A spring keeps a rubber track tight by pushing its front wheel's carrier forward. The spring's rear end needs a seat that an M12 screw can move for adjustment. That seat is your part, 200 a year.

It lies in a slot of the carrier, 25 mm wide and deep, and must not turn with the screw. Take the spring's seat as zero, forward positive. The spring is 24 mm outside and 17 mm inside, and presses with about 540 N when set. The carrier's face is then at 66 mm, with a 13 mm hole for the screw.

When the vehicle reverses, the track pulls the carrier back with up to 2.4 kN, more than the spring can hold. It may give 2 mm and must then meet something solid. The setting has to be lockable from the side with an M6 screw. It works in the open, with mud and vibration.

One piece can be nut, spring seat and stop. I saw it from 24 mm square C45 bar and turn down the front. The square head, 12 mm long, has 0.5 mm of play on each side in the slot, so it slides but can't turn, and the whole spring end sits on it.

In front of it a 16 mm sleeve runs inside the spring with 0.5 mm all round and keeps it from buckling. The sleeve is 64 mm long, so the carrier meets it after 2 mm. Its end bears on the ring between the 13 mm hole and the 15 mm edge, 44 mm²: 2.4 kN gives 55 MPa.

Only the head is threaded, M12 through its 12 mm. The sleeve's bore is 12.5 mm and clears the screw, which saves a long tapping job. An M6 hole from one side of the head takes the lock screw. Zinc plating keeps the thread free.

CAD program (build123d, mm):

```python
"""Tension nut. The square head keeps it from turning and seats the spring; the sleeve guides the spring and stops the carrier.
z runs forward from the head's rear face, so the spring's seat, the brief's zero, is at z = 12."""

from build123d import *

IDLER_FITTED = 66
RECOIL = 2  # between the nut's sleeve and the carrier: the screw is run in until they meet, and backed off a good turn. The drive's pull in reverse closes it
NUT_SQUARE, NUT_HEAD, NUT_SLEEVE, NUT_BORE = 24, 12, 16, 12.5
NUT_L = NUT_HEAD + IDLER_FITTED - RECOIL
UP = (Align.CENTER, Align.CENTER, Align.MIN)


def turned(*profile):
    """A body of revolution about z through points (radius, z)."""
    with BuildPart(mode=Mode.PRIVATE) as body:
        with BuildSketch(Plane.XZ):
            Polygon(*profile, align=None)
        revolve(axis=Axis.Z)
    return body.part


NUT_LINE = [(NUT_SLEEVE / 2 - 0.5, NUT_L), (NUT_SLEEVE / 2, NUT_L - 0.5), (NUT_SLEEVE / 2, NUT_HEAD)]

with BuildPart() as nut:
    Box(NUT_SQUARE, NUT_SQUARE, NUT_HEAD, align=UP)
    add(turned((0, NUT_L), *NUT_LINE, (0, NUT_HEAD)))
    Hole(6)  # M12
    with Locations((0, 0, NUT_HEAD)):
        Cylinder(NUT_BORE / 2, NUT_L, align=UP, mode=Mode.SUBTRACT)
    with Locations(Plane((0, 0, NUT_HEAD / 2), z_dir=(1, 0, 0))):
        Cylinder(3, NUT_SQUARE, align=UP, mode=Mode.SUBTRACT)  # M6 for the lock screw

result = nut.part
```
